This piece joins a gearbox to a NEMA 11 motor and holds the gearbox's input bearing. Heights are from the motor's face, and the axis is the shaft's.

Motor side: pilot 21.97 x 2 mm, and M2.5 x 6 screws with 4.2 mm heads on a 23 mm square, reaching 3 mm into the motor. A clamp collar, 17.5 mm in diameter, turns between 3.5 and 9.5 mm, and the head of its screw stands out and sweeps a circle of 18.2 mm. Its screw lies along x at y = −5.5, height 6.5 mm, and needs a 2 mm key from −x. A rubber plug with an 8 mm head and a stem for a 4.5 mm hole closes that way in.

The bearing, 8 x 12 x 3.5 mm, starts at 10.6 mm and needs a 1 mm snap ring behind it. It must be true to the pilot within 0.02 mm. The ring gear starts at 12 mm: 28 mm outside, 19.4 mm bore. Four M2.5 screws on a 23.7 mm circle, from 67.5°, reach 6 mm back, and a 2 mm pin at 0° reaches 3.5 mm. A thrust plate rests at 16 mm. Torque 0.07 N m; 4,000 a year.

Nearly every face is round and shares one axis, so this is turned from 6061-T6 bar, then squared and drilled on the mill. A casting would still need the same turning.

The square plate is 28.2 mm wide and 3 mm thick, so the 6 mm screws reach 3 mm into the motor. Above it the barrel is 28 mm round, and the screw heads clear it by only 0.16 mm. Ordinary 5 mm heads would foul.

Inside are a 22 mm recess for the pilot, a 19 mm room for the collar and an 11 mm shoulder under the 12 mm bearing seat. The groove for the snap ring follows the bearing. A 19.395 mm spigot, 4 mm long, is a push fit in the ring gear and supports the thrust plate.

The key hole is 4.5 mm and lies at 7 mm, 0.5 mm above the clamp screw. The plug's 8 mm head then ends level with the plate's top, and the key still passes.

CAD program (OpenSCAD, mm):

```openscad
// Adapter.

$fn = 96;
eps = 0.01;

FRAME = 28;
ADAPTER_H = 12;
RING_SPIGOT_PLAY = 0.005;  // the spigot is a push fit in the ring gear, H6/js6
LEAD_IN = 0.3;
EDGE = 0.15;
M25 = 2.5;
M25_PITCH = 0.45;
M25_CLEAR = 2.7;
INPUT_BEARING = [8, 12, 3.5, 9.2];  // MR128
TIE_SQUARE = 23;  // NEMA 11
PILOT_D = 22;
RING_BORE = 19.4;  // the ring gear's bore, which takes the spigot
PLATE_W = 28.2;
PLATE_T = 3;
PLATE_DIAGONAL = 38;
PILOT_RECESS = 2.3;
COUPLING_ROOM_D = 19;
COUPLING_ROOM_H = 9.8;
INPUT_SHOULDER_D = 11;
INPUT_SEAT_Z = 10.6;
ADAPTER_SPIGOT_L = 4;
BORE_GROOVE_D = 12.4;
BORE_GROOVE_W = 1.1;
ACCESS_Y = 5.5;
ACCESS_Z = 7;
ACCESS_D = 4.5;
ACCESS_END = 4.5;
HOUSING_WALL = 0.8;
HOUSING_CIRCLE = FRAME - 2 * HOUSING_WALL - M25_CLEAR;
HOUSING_ANGLE = 67.5;
HOUSING_THREAD_L = 6.8;
HOUSING_DRILL_L = 8;
HOUSING_PIN_D = 2;
HOUSING_PIN_SINK = 3.5;

spigot = RING_BORE - RING_SPIGOT_PLAY;
top = ADAPTER_H + ADAPTER_SPIGOT_L;
seat = INPUT_BEARING[1];

// Half the section of the round piece.
module half_section() {
    polygon([
        [PILOT_D / 2, LEAD_IN],
        [PILOT_D / 2 + LEAD_IN, 0],
        [PLATE_DIAGONAL / 2, 0],
        [PLATE_DIAGONAL / 2, PLATE_T],
        [FRAME / 2, PLATE_T],
        [FRAME / 2, ADAPTER_H - EDGE],
        [FRAME / 2 - EDGE, ADAPTER_H],
        [spigot / 2, ADAPTER_H],
        [spigot / 2, top - LEAD_IN],
        [spigot / 2 - LEAD_IN, top],
        [seat / 2 + LEAD_IN, top],
        [seat / 2, top - LEAD_IN],
        [seat / 2, INPUT_SEAT_Z],
        [INPUT_SHOULDER_D / 2, INPUT_SEAT_Z],
        [INPUT_SHOULDER_D / 2, COUPLING_ROOM_H],
        [COUPLING_ROOM_D / 2, COUPLING_ROOM_H],
        [COUPLING_ROOM_D / 2, PILOT_RECESS],
        [PILOT_D / 2, PILOT_RECESS]
    ]);
}

// A blind hole, drilled down from the housing's face.
module housing_hole(d, depth) {
    translate([HOUSING_CIRCLE / 2, 0, ADAPTER_H - depth])
        cylinder(d = d, h = depth + eps);
}

module adapter() {
    difference() {
        intersection() {
            rotate_extrude($fn = 192) half_section();
            translate([-PLATE_W / 2, -PLATE_W / 2, -eps])
                cube([PLATE_W, PLATE_W, top + 2 * eps]);
        }

        // tie screws
        for (sx = [-1, 1], sy = [-1, 1])
            translate([sx * TIE_SQUARE / 2, sy * TIE_SQUARE / 2, -eps])
                cylinder(d = M25_CLEAR, h = top + 2 * eps);

        // groove above the input bearing
        translate([0, 0, INPUT_SEAT_Z + INPUT_BEARING[2]])
            cylinder(d = BORE_GROOVE_D, h = BORE_GROOVE_W);

        // key hole, 0.5 mm above the clamp screw's axis
        translate([-ACCESS_END, -ACCESS_Y, ACCESS_Z])
            rotate([0, -90, 0])
                cylinder(d = ACCESS_D, h = FRAME / 2);

        // housing screws
        for (k = [0:3])
            rotate(HOUSING_ANGLE + 90 * k) {
                housing_hole(M25, HOUSING_THREAD_L);
                housing_hole(M25 - M25_PITCH, HOUSING_DRILL_L);
            }

        // housing pin
        housing_hole(HOUSING_PIN_D, HOUSING_PIN_SINK);
    }
}

adapter();
```
